- Connects two upright cradle plates on a tool table, on which a robot parks a machining head of up to 40 kg.
- Datum: the table's top, and the upright plane through the head's axis.
- Cradles: steel plate 15 thick, 240 wide, standing across the axis. Their facing sides are 168 apart.
- The head's flat underside rests at height 97.
- A connection box hangs from the head, 35 to each side of the axis and down to height 55. It starts between the cradles and runs on through a notch in one of them. It is lowered in from above.
- After assembly, each cradle gets a reamed hole for a locating pin, so the two must stay parallel.
- A rough landing may shove the cradles along the axis with 450 N.
- 90 a year.

Strength isn't the issue. A cradle alone takes 450 N at 97 mm as 44 N m, about 5 N/mm² at its foot. What it needs is something to hold it square and at the right distance from its partner through welding, before the pin holes are reamed.

A plain rectangle does that. Its length is the gap, 168, so the web itself acts as the spacer. Its height is 90, which braces the cradles almost to the seat and stays 7 mm under the head.

It can't stand in the middle, where the connection box comes down. A single flat plate can go to one side, beyond the box's 35 mm, and leave the space open.

I cut it by laser from S235, 15 thick, the same plate as the cradles, so all of them can be nested on one sheet.

The model, in CadQuery:

```python
"""Dock web, drawn lying flat: x runs along the head's axis and y runs up, with the table's top at y = -45.

The face at z = 15 looks toward the upright plane through the head's axis, and stands 55 from it.
"""

import cadquery as cq

DOCK_X = (100, 283)
DOCK_PLATE = 15

web = cq.Workplane("XY").box(
    DOCK_X[1] - DOCK_X[0] - DOCK_PLATE, 90, DOCK_PLATE, centered=(True, True, False)
)

result = web
```
